This part takes a robot joint's torque from the gear to the next link. Heights run down from the link's shoulder.

- Link: a spigot of 129.9 mm, 17 mm long and 111 mm in bore, with sixteen radial M5 threads at 9.8 mm, the first at 11.25°. A 4.04 mm dowel hole lies in its end at 60.25 mm radius, 0°.
- Gear: an output ring of 110 mm, its face at 25.5 mm, with twelve M5 screws on a 100 mm circle, the first at 15°.
- Housing, standing still: mouth at 15 mm, 142 mm bore, 148 mm outside. A 1.5 × 3 mm wiper strip springs against the bore.
- A bonded cable tube of 25.95 mm in the centre, and a harness bracket on two M3 screws at (10.5, ±16).
- Cover rings 0.8 mm thick finish level with the housing.

Torque peaks at 459 N m; bending reaches 310 N m. IP54. We need 1,500 a year.

Everything here is round and shares one axis, so the flange is turned from 6061 and then drilled.

An 8 mm web is bolted to the gear's ring through twelve 5.5 mm holes, and a skirt 3 mm deep centres it on the ring. Above the web a 130 mm bore takes the spigot. The sixteen radial screws carry 459 / (0.065 × 16) = 440 N each at peak torque. Their heads sink 5.4 mm into the 146.4 mm collar, under the cover rings. An O-ring groove lies deeper than the screws and stops water that creeps down between collar and spigot. It can't stop water that follows the M5 threads, which run through the spigot's wall into the link, so every radial screw must be set with locking compound that seals its thread.

The collar ends 0.4 mm short of the housing's mouth. Below it the flange narrows to 141.6 mm and turns inside the bore with 0.2 mm all round. A groove there holds the wiper. The web also has the 26 mm seat for the cable tube, two M3 threads and the hole for the dowel.

The model, in OpenSCAD:

```openscad
// Large output flange. The link's shoulder lies at z = 102.5, with the gear below it; the brief's heights run down from there.

$fn = 96;
turned_fn = 360;
eps = 0.01;

PLAY = 0.04;  // between the gear's ring and the skirt, added to the skirt's bore
TIGHT = 0.02;  // press fit of the dowel, taken off its hole
REAM = 0.2;  // a pilot drill under its reamer
LEAD_IN = 0.5;
EDGE = 0.3;
CLEARANCE = 5.5;  // of the M5 screws
COUNTERBORE = 9;  // of the seam screws: as wide as fits between the trim ring and the collar's end
SEAM_GAP = 0.4;  // between a housing's mouth and the collar that turns in front of it
RING_T = 0.8;  // seam band and trim ring
SEAM_SQUEEZE = 0.2;  // of a seam's O-ring
ANCHOR_AT = 10.5;
ANCHOR_HOLES = 32;
ANCHOR_SCREW = 3;

// Screws are [thread, length]
d = 148;
mouth = 87.5;
seam = 102.5;

// seam
spigot_d = 130;
spigot_bore = 111;
spigot = 17;
seam_play = 0.1;
seam_screws = 16;
seam_screw = [5, 12];
seam_screw_at = 9.8;
seam_ring = [130, 1.5];
dowel = [4, 10];

// output flange
flange_t = 8;
skirt = 3;
wiper = [1.5, 3];

gear_d = 142;
spline_d = 110;
output_pcd = 100;
output_screws = 12;
tube_seal = [26, 32, 4];

// levels and diameters that follow
collar = seam - mouth - SEAM_GAP;
collar_d = d - 2 * RING_T;
recess = spigot + 0.5;
spigot_shank = spigot_d - seam_play;
floor_z = seam - recess;
gear_face = floor_z - flange_t;
dowel_pcd = (spigot_d + spigot_bore) / 2;
seam_head_d = collar_d - 2 * seam_screw[0] - 0.8;

// The O-ring's groove in the collar; it lies beyond the screws.
seam_groove_root = spigot_shank + 2 * (1 - SEAM_SQUEEZE) * seam_ring[1];
seam_groove_back = seam - spigot + 1.3;
seam_groove_front = seam_groove_back + 1.4 * seam_ring[1];

wiper_root = gear_d - 2 * wiper[0] - 0.4;
wiper_front = floor_z - 1.2;
wiper_back = wiper_front - wiper[1] - 0.1;


function point(corner) = [corner[0] / 2, corner[1]];
function toward(p, q, size) = p + size * (q - p) / norm(q - p);

// The profile of a turned piece, from its corners [diameter, z] or [diameter, z, chamfer].
module half_section(corners) {
    n = len(corners);
    polygon([
        for (i = [0 : n - 1])
            let (
                p = point(corners[i]),
                before = point(corners[(i + n - 1) % n]),
                after = point(corners[(i + 1) % n]),
                size = len(corners[i]) > 2 ? corners[i][2] : 0
            )
            each size > 0 ? [toward(p, before, size), toward(p, after, size)] : [p]
    ]);
}

// Places on a bolt circle.
module circle_of(pcd, count, z = 0, start = 0) {
    for (k = [0 : count - 1])
        rotate([0, 0, start + k * 360 / count])
            translate([pcd / 2, 0, z])
                children();
}

module bore(d, depth) {
    translate([0, 0, -depth])
        cylinder(d = d, h = depth + eps);
}

// A blind reamed hole, and its pilot 1 deeper.
module reamed(d, depth) {
    bore(d, depth);
    bore(round(d * 10) / 10 - REAM, depth + 1);
}

module collar_holes() {
    // The radial screws of the seam
    circle_of(collar_d, seam_screws, seam - seam_screw_at, 180 / seam_screws)
        rotate([0, 90, 0]) {
            bore(COUNTERBORE, (collar_d - seam_head_d) / 2);
            bore(CLEARANCE, (collar_d - spigot_d) / 2 + 0.5);
        }
    translate([dowel_pcd / 2, 0, floor_z])
        reamed(dowel[0] - TIGHT, dowel[1] / 2);
}

module output_flange_section() {
    land = gear_d - 0.4;
    tube = tube_seal[0];
    half_section([
        // collar
        [collar_d, seam - collar],
        [collar_d, seam, EDGE],
        [spigot_d, seam, LEAD_IN],
        // its bore, from its mouth to its floor
        [spigot_d, seam_groove_front],
        [seam_groove_root, seam_groove_front],
        [seam_groove_root, seam_groove_back],
        [spigot_d, seam_groove_back],
        [spigot_d, floor_z],
        // flange and skirt
        [tube, floor_z, EDGE],
        [tube, gear_face, EDGE],
        [spline_d + PLAY, gear_face],
        [spline_d + PLAY, gear_face - skirt, LEAD_IN],
        [land, gear_face - skirt, LEAD_IN],
        // wiper groove
        [land, wiper_back],
        [wiper_root, wiper_back],
        [wiper_root, wiper_front],
        [land, wiper_front],
        [land, seam - collar]
    ]);
}

difference() {
    rotate_extrude($fn = turned_fn)
        output_flange_section();
    collar_holes();
    circle_of(output_pcd, output_screws, floor_z, 180 / output_screws)
        bore(CLEARANCE, flange_t + eps);
    for (side = [-1, 1])
        translate([ANCHOR_AT, side * ANCHOR_HOLES / 2, floor_z])
            bore(ANCHOR_SCREW, flange_t + eps);
}
```
